- Front of a circuit breaker's overload trip unit. It carries the circuit board and shows four setting dials.
- Datum: centre of the housing's open rim, 148 x 36, which the face closes. x to the right, z up.
- The board, 122 x 28, is centred on the datum with its front 9 behind the rim. Its 3.2 holes are at (−31, 9), (13, −9.5) and (56, −9). Plugs are pushed on from behind, two of them at x −55.
- The dials turn ±120° at x −20, 2, 24 and 46, z −3. Their heads are 8 across; collars of 10.5 must stay behind the face. Each needs a scale.
- The housing's screw holes are at (−67, 7) and (67, 12).
- The breaker's case takes M4 screws at (±67.5, 34), in a recess 149 wide and 7 deep that ends at z 44.5.
- 220 V DC behind it; up to 40 °C.
- 500 a year.

Board, dials, housing and case all locate on this plate, so it is moulded as one piece with its pillars and scales. PC-ABS V0 insulates, and it does not feed a fire next to a 220 V board.

- **Plate:** 148 x 62 x 3. The lower 36 closes the housing; the rest rises into the case's recess with 0.5 to spare. The gate is on the upper edge, where the case hides it.
- **Pillars:** three, 6 in diameter and 9 high. Their 2.4 pilot holes run 0.8 into the plate, which thins the root so that it does not sink on the front.
- **Rib:** 1.5 thick at x −59.5. The nearest pillar is 24 from the two plugs there, and without the rib the board would bend as they are pushed on.
- **Dial holes:** 8.3, which frees the heads and holds back the collars.
- **Scales:** seven ticks per dial, 40° apart.
- The front also has two fields sunk by 0.6.

The model, in CadQuery:

```python
"""Trip unit face."""

import cadquery as cq

SIDES = (-1, 1)
CLEAR = {3: 3.4, 4: 4.5, 5: 5.5, 6: 6.6, 8: 9, 10: 11, 12: 13.5}  # clearance holes
DRAFT = 0.6
PITCH = 135
UNIT_W = 148
UNIT_H = 36
UNIT_FACE_H = 62
UNIT_FACE_T = 3
DIALS, DIAL_Z, DIAL_D, DIAL_SWING = (-20, 2, 24, 46), -3, 8, 120
BOARD = (122, 28)
BOARD_SEAT = 9
BOARD_SCREWS = ((-31, 9), (13, -9.5), (56, -9))
UNIT_SCREWS, UNIT_FIXING = [(-67, 7), (67, 12)], [(s * PITCH / 2, 34) for s in SIDES]

t = UNIT_FACE_T
face = (
    cq.Workplane("XZ")
    .center(0, (UNIT_FACE_H - UNIT_H) / 2)
    .rect(UNIT_W, UNIT_FACE_H)
    .extrude(t)
    .edges("|Y")
    .fillet(2)
)

recesses = (
    cq.Workplane("XZ", origin=(0, -t, 0))
    .moveTo(-3, 5.5)
    .rect(118, 41)
    .moveTo(65, 0)
    .rect(12, 16)
    .extrude(-0.6)
    .edges("|Y")
    .fillet(1)
    .faces(">Y")
    .edges()
    .fillet(0.5)
)
face = face.cut(recesses)

face = face.cut(
    cq.Workplane("XZ")
    .pushPoints([(x, DIAL_Z) for x in DIALS])
    .circle((DIAL_D + 0.3) / 2)
    .extrude(t)
)
for x in DIALS:
    ticks = (
        cq.Workplane("XZ", origin=(x, -t, DIAL_Z))
        .polarArray(6.5, 90 - DIAL_SWING, 2 * DIAL_SWING, 7)
        .slot2D(2 + 0.6, 0.6)
        .extrude(-0.9)
    )
    face = face.cut(ticks)

bosses = (
    cq.Workplane("ZX")
    .pushPoints([(z, x) for x, z in BOARD_SCREWS])
    .circle(3)
    .extrude(BOARD_SEAT, taper=DRAFT)
)
face = (
    face.union(bosses)
    .edges("%CIRCLE")
    .filter(lambda e: abs(e.Center().y) < 0.01 and e.radius() < DIAL_D / 2)
    .fillet(0.6)  # boss roots and the rim of the plate
)

# bears the push of the plugs
rib = (
    cq.Workplane("ZX")
    .center(0, 1.5 - BOARD[0] / 2)
    .placeSketch(cq.Sketch().rect(BOARD[1] - 4, 1.5).vertices().fillet(0.5))
    .extrude(BOARD_SEAT, taper=DRAFT)
)
face = face.union(rib)

face = face.cut(
    cq.Workplane("XZ", origin=(0, BOARD_SEAT, 0))
    .pushPoints(BOARD_SCREWS)
    .circle(2.4 / 2)
    .extrude(BOARD_SEAT + 0.8, taper=DRAFT)
)
face = face.cut(cq.Workplane("XZ").pushPoints(UNIT_SCREWS).circle(CLEAR[3] / 2).extrude(t))
face = face.cut(cq.Workplane("XZ").pushPoints(UNIT_FIXING).circle(CLEAR[4] / 2).extrude(t))

result = face
```
